- The ball, 200 mm across and 233 g, stands on this half of its cage. Datum: ball centre, z from the seam towards the foot, nose at -x.
- Upper half: same 100 mm rim radius. 1.7 mm screws reach z = 5.5 mm at radius 97.6 mm, at 5.4, 25, 65 and 84.6° in each quarter. Its locating sockets, 1.8 mm wide and 1.7 mm deep, are there on the diagonals.
- Frame arms on the diagonals rest at z = 1.5 mm. Their shoulders run from (93.3, ±2.5) to (90.2, ±7.5) along each arm. A 2 mm screw at 91.3 mm reaches z = 8 mm.
- Light strip, 1.1 × 2.7 mm, inside the rim, inner face at radius 94.1 mm, from z = -1.2 to 1.5 mm.
- Battery, 27 mm wide, enters from the nose between z = 7.5 and 26.5 mm.
- A strap end, 12 × 1.2 mm, is anchored at (3.5, 24.5), off the floor.
- 1 J knocks; 5,000 a year.

Every cage screw cuts its thread here and every rim knock passes through, so I choose polycarbonate, injection moulded with the pole along the tool's opening.

The rim bosses reach z = 6 mm and the arm bosses 8.5 mm, so each screw tip ends 0.5 mm inside. Pilots are 1.4 and 1.7 mm. Tapered 1.6 mm pegs locate the other half.

At each arm two cheeks form a V, 0.2 mm off the shoulders and with a lead-in. They carry a hard radial knock into the frame, so that the screw doesn't have to hold it alone. Ledges carry the light strip, and keepers behind it hold it to the rim.

Ribs are 2.4 × 4.5 mm, deep along the radius. Towards the nose two posts leave 40 mm clear, which passes the 27 mm battery with over 6 mm on each side. The foot is flat at z = 92 mm. A bar in one of its windows is sunk by 1.5 mm, so a 1.2 mm strap round it stays off the floor.

The model, in CadQuery:

```python
"""Lower cage half."""

import math
import cadquery as cq

BALL_R, BALL_SINK = 99.8, 1.5  # over the ribs; each dome's centre lies BALL_SINK beyond the seam
POLE_Z = 92  # the flat of crown and foot
RIB_W, RIB_DEEP, RIB_EDGE = 2.4, 4.5, 0.7  # a fork or its post bears 50 N
INNER_R, NODE_R = BALL_R - RIB_DEEP, BALL_R - RIB_DEEP / 2
WINDOW_R, WINDOW_TIP_R, TIP_TURN = 1.8, 0.8, 110  # in the windows' corners, and in those that turn by more than TIP_TURN
DRAFT = 1
TWIN_X = 9.7  # the two parallel ribs of each quarter
CROWN_Y, UPPER_BAR_Y, LOWER_BAR_Y = 31.4, 63.3, 83.2  # their junctions, in plan
CROWN_CORNER = 21.4  # x and y of the crown ring on the diagonal
KNEE, FORK = (21.4, 85.4), (45.7, 71.7)  # in plan
FORK_FOOT = 33.6  # degrees from the quarter's middle
CROWN_T, DISH_T, DISH_DEEP, DISH_FLOOR_R, DISH_R = 2.7, 2.2, 5.2, 14.5, 28
CROWN_WINDOWS = [  # outline and corner radius: between the spokes, on the diagonal, in the X brace
    ([(11, -8.3), (20, -9), (26.4, -12.6), (29.8, -8.8), (29.8, 8.8), (26.4, 12.6), (20, 9), (11, 8.3)], 1.8),
    ([(10.8, 10.8), (19.4, 11.4), (25, 14.6), (20.4, 20.4), (14.6, 25), (11.4, 19.4)], 2.4),
    ([(8.3, -6.6), (8.3, 6.6), (2.6, 1), (2.6, -1)], 0.7),
]
CROWN_HOLES, CROWN_HOLE_D = 19, 1.2
DIMPLE_D, DIMPLE_DEEP = 4, 0.4  # in the hub of the X brace
STRAP_BAR_Y, STRAP_BAR_W, STRAP_BAR_SUNK = 24.5, 2.6, 1.5  # in one window of the foot, for the strap's end
RIM_R, RIM_BORE_R, RIM_EDGE, UPPER_RIM_H, LOWER_RIM_H = 100, INNER_R + 0.15, 0.5, 2.5, 3.5
RIB_FOOT_Z = UPPER_RIM_H - RIM_EDGE - 0.1  # the posts start inside the rim
RIM_SCREW_R, RIM_SCREW_ANGLES = 97.6, (5.4, 25, 65, 84.6)
RIM_PILOT_D = 1.4
RIM_BOSS_D, RIM_BOSS_H = 3.8, 6  # over two diameters of full thread, and the tip 0.5 inside
PEG_D = 1.6
PEG_H = 1.5
LUG_TIP_R, ARM_SCREW_R = 88.8, 91.3
LUG_T, LUG_ROOT_W, LUG_TIP_W = 2.5, 28, 12
ARM_PILOT_D = 1.7
ARM_BOSS_D = 4.4
ARM_BOSS_H = 8.5
KEEPERS = [(0, 26), (25, 9), (65, 9)]  # angle and length, in each quarter
KEEPER_T, KEEPER_H, KEEPER_R = 1.8, 2.8, 94.1  # KEEPER_R: the face behind the ring light
LEDGE_T, LEDGE_W = 1.8, 5  # under the ring light
CHEEK_YS, CHEEK_H, CHEEK_PLAY, CHEEK_LEAD = (3.6, 7.2, 10.4), 2.8, 0.2, 0.5  # the V seat of each arm's head: its inner end, nose and outer end
PLATE_T = 3
DECK_Z = PLATE_T / 2
ARM_END_R = 93.3
ARM_END_W = 5
HEAD_W, HEAD_RS = 15, (85, 88, 90.2)  # the arm's head: where it starts to flare, is full, and turns into its shoulders
STRAP_W = 12
STRAP_FOOT_X = 3.5
UP = cq.Vector(0, 0, 1)


def node(x, y):
    """The junction of ribs that lies over this point of the plan, from the dome's centre."""
    return cq.Vector(x, y, math.sqrt(max(NODE_R**2 - x * x - y * y, 0)))


def window_loops():
    """The windows of one quarter, clockwise from outside: each corner with the kind of edge that follows it."""
    left, next_quarter = (lambda v: cq.Vector(-v.x, v.y, v.z)), (lambda v: cq.Vector(v.y, v.x, v.z))
    crown, upper, lower = (node(TWIN_X, y) for y in (CROWN_Y, UPPER_BAR_Y, LOWER_BAR_Y))
    knee, fork = node(*KNEE), node(*FORK)
    knee_foot = cq.Vector(KNEE[0], math.sqrt(NODE_R**2 - KNEE[0] ** 2), 0)
    fork_foot = cq.Vector(NODE_R * math.sin(math.radians(FORK_FOOT)), NODE_R * math.cos(math.radians(FORK_FOOT)), 0)
    return [
        [(left(crown), "upright"), (left(upper), "cross"), (upper, "upright"), (crown, "upright")],
        [(left(upper), "upright"), (left(lower), "cross"), (lower, "upright"), (upper, "cross")],
        [(left(lower), "cross"), (left(knee), "upright"), (left(knee_foot), "sill"), (knee_foot, "upright"), (knee, "cross"), (lower, "cross")],
        [(upper, "upright"), (lower, "cross"), (knee, "upright"), (knee_foot, "sill"), (fork_foot, "upright"), (fork, "cross")],
        [(left(upper), "cross"), (left(fork), "upright"), (left(fork_foot), "sill"), (left(knee_foot), "upright"), (left(knee), "cross"), (left(lower), "upright")],
        [(crown, "upright"), (upper, "cross"), (fork, "cross"), (next_quarter(fork), "cross"), (next_quarter(upper), "upright"), (next_quarter(crown), "upright"), (node(CROWN_CORNER, CROWN_CORNER), "upright")],
        [(fork, "upright"), (fork_foot, "sill"), (next_quarter(fork_foot), "upright"), (next_quarter(fork), "cross")],
    ]


def flank(a, b, kind):
    """A rib's side from a to b, as normal and distance: square to the ball on cross ribs, drafted on upright ones."""
    if kind == "sill":
        return UP, BALL_SINK + RIB_FOOT_Z - 0.2  # the windows' feet run out in the rim
    if kind == "cross":
        return b.cross(a).normalized(), RIB_W / 2
    chord = (b - a).normalized()
    side = chord.cross(UP).normalized()
    lift = side.cross(chord)
    lean = math.asin(math.sin(math.radians(DRAFT)) / lift.z)
    normal = side * math.cos(lean) + lift * math.sin(lean)
    return normal, normal.dot((a + b).normalized() * (NODE_R / 2) + (a + b) * 0.25) + RIB_W / 2


def meet(*planes):
    """The point that three planes share."""
    (a, u), (b, v), (c, w) = planes
    return (b.cross(c) * u + c.cross(a) * v + a.cross(b) * w) * (1 / a.dot(b.cross(c)))


def corner_radius(p, q):
    """Of the round between two flanks."""
    return WINDOW_TIP_R if math.degrees(p[0].getAngle(q[0])) > TIP_TURN else WINDOW_R


def window(loop):
    """The room between the flanks of the ribs round one window."""
    corners = [corner for corner, _ in loop]
    flanks = [flank(a, b, kind) for (a, kind), b in zip(loop, corners[1:] + corners[:1])]
    look = sum(corners, cq.Vector()).normalized()
    depths = (min(c.dot(look) for c in corners) - 2 * RIB_DEEP, BALL_R + 2)
    inner, outer = ([meet(p, q, (look, depth)) for p, q in zip(flanks[-1:] + flanks, flanks)] for depth in depths)
    outlines = [inner, outer, *([inner[k - 1], inner[k], outer[k], outer[k - 1]] for k in range(len(loop)))]
    faces = [cq.Face.makeFromWires(cq.Wire.makePolygon(outline, close=True)) for outline in outlines]
    room = cq.Workplane(obj=cq.Solid.makeSolid(cq.Shell.makeShell(faces)))
    for k, (p, q) in enumerate(zip(flanks[-1:] + flanks, flanks)):
        middle = (inner[k] + outer[k]) * 0.5
        room = room.edges(cq.selectors.NearestToPointSelector(middle.toTuple())).fillet(corner_radius(p, q))
    return room


def in_quarters(part, start=0):
    """Four copies of a part round the z axis."""
    copies = cq.Workplane("XY")
    for quarter in range(4):
        copies = copies.add(part.rotate((0, 0, 0), (0, 0, 1), start + 90 * quarter))
    return copies


def on_ball(radius, z):
    """The point of a dome's half section at this height."""
    return math.sqrt(radius**2 - (z + BALL_SINK) ** 2), z


def hollow():
    """The room inside a cage half: a dome, flat under the crown ring, with the sunk centre."""
    ceiling, floor = POLE_Z - CROWN_T, POLE_Z - DISH_DEEP - DISH_T
    return (
        cq.Workplane("XZ")
        .moveTo(0, -10)
        .lineTo(*on_ball(INNER_R, -10))
        .threePointArc(on_ball(INNER_R, 50), on_ball(INNER_R, ceiling))
        .lineTo(DISH_R - 1, ceiling)
        .lineTo(DISH_FLOOR_R + 1, floor)
        .lineTo(0, floor)
        .close()
        .revolve(360, (0, 0, 0), (0, 1, 0))
    )


def on_skin(edge):
    """Whether an edge bounds a window on the outside of the dome."""
    if edge.Length() < 0.01 or edge.Center().z < 1:
        return False
    point = edge.positionAt(0.3)
    on_sphere = abs((point - cq.Vector(0, 0, -BALL_SINK)).Length - BALL_R) < 0.01
    return on_sphere and abs(point.y) > 0.001  # all but the sphere's seam


def lattice():
    """Ribs and crown, the same in both halves; the pole points up."""
    dome = (
        cq.Workplane("XZ")
        .moveTo(0, 0)
        .lineTo(*on_ball(BALL_R, 0))
        .threePointArc(on_ball(BALL_R, 60), (0, BALL_R - BALL_SINK))
        .close()
        .revolve(360, (0, 0, 0), (0, 1, 0))
        .cut(hollow())
    )
    windows = cq.Workplane("XY")
    for loop in window_loops():
        windows = windows.add(in_quarters(window(loop).translate((0, 0, -BALL_SINK))))
    dome = dome.cut(windows).edges().filter(on_skin).fillet(RIB_EDGE)

    # the flat pole with its dish
    floor = POLE_Z - DISH_DEEP
    pole = (
        cq.Workplane("XZ")
        .polyline([(0, floor - DIMPLE_DEEP), (DIMPLE_D / 2, floor), (DISH_FLOOR_R, floor), (DISH_R, POLE_Z), (RIM_R, POLE_Z), (RIM_R, RIM_R), (0, RIM_R)])
        .close()
        .revolve(360, (0, 0, 0), (0, 1, 0))
    )
    band = cq.Workplane("XY").circle(RIM_R).extrude(RIB_FOOT_Z)  # the rim takes this band's place
    dome = dome.cut(pole).cut(band)

    for outline, radius in CROWN_WINDOWS:
        opening = (
            cq.Workplane("XY", origin=(0, 0, POLE_Z + 0.5))
            .placeSketch(rounded(outline, radius))
            .extrude(-(DISH_DEEP + DISH_T + 1), taper=DRAFT)
        )
        dome = dome.cut(in_quarters(opening))
    holes = cq.Workplane("XY").rarray(CROWN_HOLES, CROWN_HOLES, 2, 2).circle(CROWN_HOLE_D / 2).extrude(POLE_Z)
    return dome.cut(holes)


def rounded(outline, radius):
    """A polygon with all its corners rounded."""
    return cq.Sketch().polygon([*outline, outline[0]]).vertices().fillet(radius)


def rim(height):
    """The ring at the seam."""
    slope = math.radians(2 * DRAFT)
    lean = height * math.tan(slope)
    return (
        cq.Workplane("XZ")
        .polyline([
            (RIM_BORE_R, 0),
            (RIM_R, 0),
            (RIM_R - lean + RIM_EDGE * math.sin(slope), height - RIM_EDGE * math.cos(slope)),
            (RIM_R - lean - RIM_EDGE, height),
            (RIM_BORE_R - lean, height),
        ])
        .close()
        .revolve(360, (0, 0, 0), (0, 1, 0))
    )


def lug_outline():
    """The lug that holds an arm's end, on +x."""
    root = on_circle(INNER_R + 0.8, LUG_ROOT_W / 2)
    outline = [
        (LUG_TIP_R, -LUG_TIP_W / 2),
        (root.x, -root.y),
        (root.x + 1.5, -root.y),
        (INNER_R + 3.2, 0),
        (root.x + 1.5, root.y),
        (root.x, root.y),
        (LUG_TIP_R, LUG_TIP_W / 2),
    ]
    return cq.Sketch().polygon([*outline, outline[0]]).vertices("<X").fillet(5)


def on_circle(radius, y):
    return cq.Vector(math.sqrt(radius**2 - y * y), y, 0)


def cheeks():
    """The V seat for an arm's head, on +x, hanging from z = 0. A knock on the rim goes through it into the arm's shoulders; its back keeps the ring light."""
    end, shoulder = cq.Vector(ARM_END_R, ARM_END_W / 2, 0), cq.Vector(HEAD_RS[2], HEAD_W / 2, 0)
    along = (shoulder - end).normalized()
    inner, nose = (end + along * ((y - end.y) / along.y) + along.cross(UP) * CHEEK_PLAY for y in CHEEK_YS[:2])
    back_inner, back_outer = (on_circle(KEEPER_R, y) for y in (inner.y, CHEEK_YS[2]))
    outline = [inner, back_inner, back_outer, back_outer - cq.Vector(1, 0, 0), nose]
    lead = (inner + nose) * 0.5 - UP * CHEEK_H
    return (
        cq.Workplane("XY")
        .polyline([(p.x, p.y) for p in outline])
        .close()
        .extrude(-CHEEK_H, taper=DRAFT)
        .edges(cq.selectors.NearestToPointSelector(lead.toTuple()))
        .chamfer(CHEEK_LEAD)
        .mirror("XZ", union=True)
    )


def strap_bar():
    """An eye from a spoke of the foot to its ring, sunk so far that the strap round it stays off the floor."""
    left, inner = STRAP_FOOT_X - STRAP_W / 2 - RIB_W, STRAP_BAR_Y - STRAP_BAR_W / 2
    bar = (
        cq.Workplane("XY", origin=(left, inner, POLE_Z - DISH_DEEP))
        .rect(TWIN_X + 3 - left, STRAP_BAR_W, centered=False)
        .extrude(DISH_DEEP - STRAP_BAR_SUNK, taper=DRAFT)
        .edges(">Z and |X")
        .fillet(RIB_EDGE)
    )
    spoke = (
        cq.Workplane("XY", origin=(left, STRAP_BAR_Y, POLE_Z - DISH_DEEP))
        .rect(RIB_W - 0.4, CROWN_Y - STRAP_BAR_Y, centered=False)
        .extrude(DISH_DEEP - STRAP_BAR_SUNK, taper=DRAFT)
    )
    return bar.union(spoke).cut(hollow())


def keeper_arcs(radius, width, height, taper):
    """Arcs along the rim where the ring light is kept, from the deck."""
    arcs = cq.Workplane("XY")
    inside, outside = radius - width / 2, radius + width / 2
    for angle, length in KEEPERS:
        half_span = length / KEEPER_R / 2
        c, s = math.cos(half_span), math.sin(half_span)
        tip = (radius * c - width / 2 * s, radius * s + width / 2 * c)
        arc = (
            cq.Workplane("XY", origin=(0, 0, DECK_Z))
            .moveTo(outside * c, -outside * s)
            .threePointArc((outside, 0), (outside * c, outside * s))
            .threePointArc(tip, (inside * c, inside * s))
            .threePointArc((inside, 0), (inside * c, -inside * s))
            .threePointArc((tip[0], -tip[1]), (outside * c, -outside * s))
            .close()
            .extrude(height, taper=taper)
        )
        arcs = arcs.add(in_quarters(arc, angle))
    return arcs


def rim_screw_places():
    angles = [math.radians(90 * quarter + angle) for quarter in range(4) for angle in RIM_SCREW_ANGLES]
    return [(RIM_SCREW_R * math.cos(a), RIM_SCREW_R * math.sin(a)) for a in angles]


def make_lower_cage_half():
    """Built pole up, as it is moulded; it is turned over in the ball."""
    seat = cq.Workplane("XY", origin=(0, 0, DECK_Z))  # arms and ring light lie on this
    half = rim(LOWER_RIM_H)

    lug = cq.Workplane("XY", origin=(0, 0, DECK_Z)).placeSketch(lug_outline()).extrude(LUG_T, taper=2 * DRAFT)
    half = half.union(in_quarters(lug, 45))
    half = half.union(keeper_arcs(KEEPER_R + 0.3, LEDGE_W, LEDGE_T, 2 * DRAFT))
    # keepers behind the ring light
    half = half.union(keeper_arcs(KEEPER_R - KEEPER_T / 2, KEEPER_T, -KEEPER_H, DRAFT))
    half = half.union(in_quarters(cheeks().translate((0, 0, DECK_Z)), 45))

    rim_bosses = (
        cq.Workplane(seat.plane)
        .pushPoints(rim_screw_places())
        .circle(RIM_BOSS_D / 2)
        .extrude(RIM_BOSS_H - DECK_Z, taper=2 * DRAFT)
    )
    arm_bosses = (
        cq.Workplane(seat.plane)
        .polarArray(ARM_SCREW_R, 45, 360, 4)
        .circle(ARM_BOSS_D / 2)
        .extrude(ARM_BOSS_H - DECK_Z, taper=2 * DRAFT)
    )
    half = half.union(rim_bosses).union(arm_bosses)

    rim_pilots = cq.Workplane("XY").pushPoints(rim_screw_places()).circle(RIM_PILOT_D / 2).extrude(ARM_BOSS_H + 1, both=True)
    arm_pilots = cq.Workplane("XY").polarArray(ARM_SCREW_R, 45, 360, 4).circle(ARM_PILOT_D / 2).extrude(ARM_BOSS_H + 1, both=True)
    half = half.cut(rim_pilots).cut(arm_pilots)

    pegs = cq.Workplane("XY").polarArray(RIM_SCREW_R, 45, 360, 4).circle(PEG_D / 2).extrude(-PEG_H, taper=5)
    return half.union(pegs).union(lattice()).union(strap_bar())


result = make_lower_cage_half()
```
